A clockwise propeller has to be mounted on an outrunner motor, and this part goes between them. The motor's flat top has four M3 threads on a 20 mm circle, 7 mm deep, and a 10 mm shaft standing 4 mm proud at the centre. The propeller's hub is 29 mm across and 6 mm thick, with an 8 mm bore, two 4.5 mm screw holes 18 mm apart and, at right angles to them, two blind drive holes of 3.2 mm, 4 mm deep and 16 mm apart in its underside. Anticlockwise propellers have theirs 22 mm apart and must not fit. A clamp plate 3 mm thick, with an 8.2 mm bore, lies on the hub under the heads of two M4 x 16 screws. Peak torque is 2.4 N m and thrust 62 N, at up to 5,700 rpm outdoors; 900 are needed a year.

At 5,700 rpm the propeller must run true, so both centring features are turned on one axis: a 10.03 mm bore, 5 mm deep, over the motor's shaft, and a 7.96 mm stud for the propeller. The material is 6061-T6, 29 mm across like the hub.

The body is 13 mm high. Four M3 screws hold it, with 7 mm of metal under their heads and 6 mm of counterbore, so the heads lie below the propeller's seat.

Torque goes through two 3 mm dowels, pressed into through holes 16 mm apart. Each takes 2.4/0.016 = 150 N, or 21 MPa in shear. Dowels 16 mm long stand on the motor's top and so project 3 mm into the 4 mm drive holes. An anticlockwise propeller, or one upside down, rides on the dowels and can't seat.

Two M4 threads, 8.5 mm deep and 18 mm apart, take the propeller's screws, which reach 16 - 3 - 6 = 7 mm into them. The stud is 8.5 mm long: it passes the hub and centres the clamp plate, and ends 0.5 mm below the plate's top.

The part in OpenSCAD (millimetres):

```openscad
// Propeller adapter.

$fn = 96;

EPS = 0.01;
PITCH_M4 = 0.7;
CLEAR_M3 = 3.4;
LEAD_IN = 0.5;
BELL_PCD = 20;
SHAFT_D = 10;
ADAPTER_D = 29;
ADAPTER_H = 13;
STUD_D = 8;
STUD_PLAY = 0.04;
STUD_L = 8.5;
PILOT_DEPTH = 5;
ADAPTER_SEAT = 7;
ADAPTER_BORE = 6;
CW = -1;  // seen from above
CCW = 1;
DOWEL_D = 3;
function dowel_r(hand) = hand == CCW ? 11 : 8;  // a propeller of the other hand, or upside down, does not seat
PROP_SCREW_R = 9;
PROP_THREAD = 8.5;

hand = CW;

// A cylinder between two stations along the Z axis.
module rod(d, start, end) {
    translate([0, 0, min(start, end)])
        cylinder(d = d, h = abs(end - start));
}

// A rod with a chamfer around its top edge.
module chamfered_rod(d, start, end, size = LEAD_IN) {
    rotate_extrude()
        polygon([
            [0, start],
            [d / 2, start],
            [d / 2, end - size],
            [d / 2 - size, end],
            [0, end]
        ]);
}

// The chamfer at the mouth of a hole that opens downwards at z = 0.
module lead_in(d, size = LEAD_IN) {
    translate([0, 0, -EPS])
        cylinder(r1 = d / 2 + size + EPS, r2 = d / 2, h = size + EPS);
}

// A blind thread that opens upwards, with its core drilled three pitches deeper.
module tapped(d, pitch, at, depth) {
    rod(d, at + EPS, at - depth);
    rod(d - pitch, at + EPS, at - depth - 3 * pitch);
}

module polar(r, count, start = 0) {
    for (i = [0 : count - 1])
        rotate(start + i * 360 / count)
            translate([r, 0, 0])
                children();
}

difference() {
    union() {
        chamfered_rod(ADAPTER_D, 0, ADAPTER_H);
        chamfered_rod(STUD_D - STUD_PLAY, ADAPTER_H - EPS, ADAPTER_H + STUD_L);
    }

    rod(SHAFT_D + 0.03, -EPS, PILOT_DEPTH);
    lead_in(SHAFT_D + 0.03);

    polar(BELL_PCD / 2, 4, 45) {
        rod(CLEAR_M3, -EPS, ADAPTER_H + EPS);
        rod(ADAPTER_BORE, ADAPTER_SEAT, ADAPTER_H + EPS);
    }

    polar(dowel_r(hand), 2, 90)
        rod(DOWEL_D - 0.02, -EPS, ADAPTER_H + EPS);

    polar(PROP_SCREW_R, 2)
        tapped(4, PITCH_M4, ADAPTER_H, PROP_THREAD);
}
```
